- Carries 100 A from a fuse holder's cap to the upper terminal of an outdoor cutout, and latches the cap.
- Datum: an M8 bolt's axis and the top face of the sheet hood on which the part is clamped, with the terminal directly above. A 5 mm rivet, 25 mm ahead, keeps them in line.
- It passes down through the hood's window, 33 to 43 mm ahead and 28 mm wide. The hood is 37 mm wide inside.
- Cap: axis 106 mm ahead, end face 30 mm below datum. The end is 17 mm in diameter with a 2.5 mm, 45 degree chamfer, and has a recess 9.5 mm across and 1.5 mm deep at its centre. It swings in from the front.
- A coil spring, 19.5 mm inside and 24.5 mm outside, presses down above the cap. A guide pin with a 4 mm tenon is fixed at its centre; the tenon's staked head, 6 mm across and 1 mm high, lies below the part, in the cap's recess.
- Motion at the cap: 3 mm up, 5 mm down.
- 20,000 a year.

Since a separate spring does the pressing, this part can be chosen for current. Copper strip of 27 × 1.5 mm gives 40 mm², or 2.5 A/mm². It is hard-rolled to stand the flexing of its long slope, and silvered for the joints. A progressive die makes it.

From the bolt it runs flat, goes down through the window at 32 degrees, and levels out over the cap. There a dimple 3 mm deep, with 45 degree walls to match the cap's chamfer, latches the cap. Its raised back is 19 mm across at the foot and centres the spring.

The front lip rises at 25 degrees, so that an arriving cap lifts the leaf. Its edges are turned down by 35 degrees into a trough, which steers the cap to the middle. The strip narrows to 17 mm where the lip begins, then widens to 30 mm in the flat.

The part in FreeCAD (millimetres):

```python
"""Contact leaf.

The origin is on the bolt's axis at half the strip's thickness, 0.75 mm above the hood's top face. x runs ahead, z up.
"""

import FreeCAD as App
import Part
from FreeCAD import Vector
from math import cos, radians, sin, tan


def polar(r, angle, start=(0, 0)):
    return start[0] + r * cos(radians(angle)), start[1] + r * sin(radians(angle))


def ramp(start, drop, angle):
    return start[0] + drop / tan(radians(angle)), start[1] - drop


BOLT_HOLE = 9
BOLT_X = 65
RIVET_PLAY = 0.2
TUBE_X = 171
CAP_X = TUBE_X - BOLT_X
LEAF_T, LEAF_W, LEAF_R, LEAF_DROP = 1.5, 27, 4, 33
LEAF_ROOT, LIP_ROOT, LIP_L, LIP_ANGLE = (35, 0), (CAP_X + 17, -LEAF_DROP), 29, 25
LIP_W, LIP_NECK, WING_Y, WING_ANGLE, WING_R = 30, 17, 9.5, 35, 1.5  # the lip's edges are turned down to a trough for the cap
LIP_EDGE = [(2, LIP_NECK / 2), (9, LIP_W / 2, 6), (LIP_L, LIP_W / 2, 13)]  # in the flat, from the lip's root
LEAF_TAPER = [(CAP_X + 7, LEAF_W / 2), (CAP_X + 15, LIP_NECK / 2)]
LEAF_PATH = [(-20, 0), LEAF_ROOT, ramp(LEAF_ROOT, LEAF_DROP, 32), LIP_ROOT, polar(LIP_EDGE[0][0], LIP_ANGLE, LIP_ROOT)]
DIMPLE_D, DIMPLE_H = 13, 3
HOOD_RIVET_D = 5
HOOD_RIVET_X = 25
GUIDE_TENON = 4
ORIGIN, X, Y, Z = Vector(0, 0, 0), Vector(1, 0, 0), Vector(0, 1, 0), Vector(0, 0, 1)


def outline(corners, height):
    """A prism through corners (x, y) or (x, y, radius), that high to both sides of XY."""
    points = [Vector(c[0], c[1], -height) for c in corners]
    prism = Part.Face(Part.makePolygon(points + points[:1])).extrude(Vector(0, 0, 2 * height))
    for x, y, radius in (c for c in corners if len(c) == 3):
        edges = [e for e in prism.Edges if e.CenterOfMass.distanceToPoint(Vector(x, y, 0)) < 1e-4]
        prism = prism.makeFillet(radius, edges)
    return prism


def strip(path, thickness, width, radius):
    """A strip bent along a middle line in XZ, with that inside radius."""
    r = radius + thickness / 2
    points = [Vector(x, -width / 2, z) for x, z in path]
    along = [(b - a).normalize() for a, b in zip(points, points[1:])]
    normals = [Vector(-d.z, 0, d.x) for d in along]

    # points of the middle line with their normals: three on each bend
    middle = [(points[0], normals[0])]
    for i, corner in enumerate(points[1:-1]):
        d0, d1, n0, n1 = along[i], along[i + 1], normals[i], normals[i + 1]
        reach = r * tan(d0.getAngle(d1) / 2)
        to_centre = r if d1.dot(n0) > 0 else -r
        start = corner - d0 * reach
        n = (n0 + n1).normalize()
        middle += [(start, n0), (start + n0 * to_centre - n * to_centre, n), (corner + d1 * reach, n1)]
    middle.append((points[-1], normals[-1]))

    top = [p + n * (thickness / 2) for p, n in middle]
    bottom = [p - n * (thickness / 2) for p, n in reversed(middle)]
    edges = []
    for side, following in ((top, bottom), (bottom, top)):
        for i in range(1, len(side) - 1, 3):
            edges += [Part.makeLine(side[i - 1], side[i]), Part.Arc(*side[i:i + 3]).toShape()]
        edges += [Part.makeLine(side[-2], side[-1]), Part.makeLine(side[-1], following[0])]
    return Part.Face(Part.Wire(edges)).extrude(Vector(0, width, 0))


def leaf_lip():
    """The trough that the cap runs into, along x from its root."""
    half = outline([(LIP_EDGE[0][0], 0), *LIP_EDGE, (LIP_L, 0)], LEAF_T)
    fold = Vector(0, WING_Y, 0)
    mitre = Part.makeBox(2 * LIP_L, 2 * LIP_W, 2 * LIP_W, Vector(0, WING_Y - 2 * LIP_W, -LIP_W))
    mitre = mitre.rotated(fold, X, -WING_ANGLE / 2)
    floor = half.common(mitre)
    wing = half.rotated(fold, X, -WING_ANGLE).cut(mitre)
    lip = strip([(0, 0), (WING_Y, 0), polar(WING_Y, -WING_ANGLE, (WING_Y, 0))], LEAF_T, LIP_L, WING_R)
    lip = lip.rotated(ORIGIN, Z, 90).translated(Vector(LIP_L / 2, 0, 0))
    lip = lip.common(floor.fuse(wing))
    return lip.fuse(lip.mirror(ORIGIN, Y)).removeSplitter()


lip = leaf_lip()

# the leaf from above, with the taper's lines run out past its sides
(x0, y0), (x1, y1) = LEAF_TAPER
waist = [(-LIP_L, 2 * y0 - y1), (2 * x0 - x1, 2 * y0 - y1), (x1, y1), (CAP_X + LIP_L, y1)]
waist += [(x, -y) for x, y in reversed(waist)]

leaf = strip(LEAF_PATH, LEAF_T, LEAF_W, LEAF_R).common(outline(waist, 2 * LEAF_DROP))
lip = lip.rotated(ORIGIN, Y, -LIP_ANGLE).translated(Vector(LIP_ROOT[0], 0, LIP_ROOT[1]))
leaf = leaf.fuse(lip).removeSplitter()

# the dimple latches the cap and centres the spring
dimple, hollow = (
    Part.makeCone(DIMPLE_D / 2 + DIMPLE_H, DIMPLE_D / 2, DIMPLE_H, Vector(CAP_X, 0, side * LEAF_T / 2 - LEAF_DROP))
    for side in (1, -1)
)
leaf = leaf.fuse(dimple).removeSplitter().cut(hollow)

for x, d in ((0, BOLT_HOLE), (HOOD_RIVET_X, HOOD_RIVET_D + RIVET_PLAY), (CAP_X, GUIDE_TENON + RIVET_PLAY)):
    leaf = leaf.cut(Part.makeCylinder(d / 2, 2 * LEAF_DROP, Vector(x, 0, -1.5 * LEAF_DROP)))

result = leaf.removeSplitter()
Part.show(result)
```
